Once a coil lies in its stator slot, something has to close the slot towards the rotor, hold the wires back and insulate them from the tooth tips. That is this part's job.

From the motor's axis, the slot starts at 36.2 mm radius behind a 2.5 mm wide mouth. A 0.25 mm film already lines both flanks and is open at the mouth. Inside the film the slot is 5.7 mm wide at 36.2 mm and 8.8 mm wide at 45 mm. The film is 126 mm long and stands out 3 mm at each end of the core. The wires are 1.0 mm, enamelled, fed from a 330 V link, and run at 110 °C; varnish fixes everything later. The part goes in along the slot. A motor has 18, which makes 36,000 a year.

A flat strip would cover the mouth but leave a seam at each edge, where a wire could see bare tooth. So the wedge is a shallow cup. Its base spans the 2.5 mm mouth, and its two legs run 4.5 mm up inside the film, so that the insulation overlaps on both flanks.

It is sawn to length from preformed polyester strip, because the section is constant. The wall is 0.5 mm, twice the film's, as the base has to bridge the mouth and slide in from the end without buckling. The legs spread with the slot's flanks, so the wedge cannot drop towards the rotor. Its outer corners have a 0.8 mm radius. At 126 mm it ends level with the film and protects the wires right up to where they bend.

The model, in build123d:

```python
"""Slot wedge."""

from math import cos, radians, tan
from build123d import *

STACK_L = 120
SLOTS = 18
TOOTH_W = 6.5
SLOT_FROM = 36.2
LINER_T = 0.25
WEDGE_T = 0.5
WEDGE_H = 4.5
WEDGE_R = 0.8
CUFF = 3


def slope(angle):
    return tan(radians(angle))


def slot_half_width(r):
    return r * slope(180 / SLOTS) - TOOTH_W / 2 / cos(radians(180 / SLOTS))


def wedge_section(inset):
    """The slot's mouth end inside the liner, as high as the wedge's legs, less inset."""
    near, far = SLOT_FROM + inset, SLOT_FROM + WEDGE_H
    half = [slot_half_width(r) - (LINER_T + inset) / cos(radians(180 / SLOTS)) for r in (near, far)]
    with BuildSketch() as section:
        Polygon((near, -half[0]), (far, -half[1]), (far, half[1]), (near, half[0]), align=None)
        fillet(section.vertices().group_by(Axis.X)[0], WEDGE_R - inset)
    return section.sketch


with BuildPart() as wedge:
    extrude(wedge_section(0), STACK_L + 2 * CUFF)
    extrude(wedge_section(WEDGE_T), STACK_L + 2 * CUFF, mode=Mode.SUBTRACT)

result = wedge.part
```
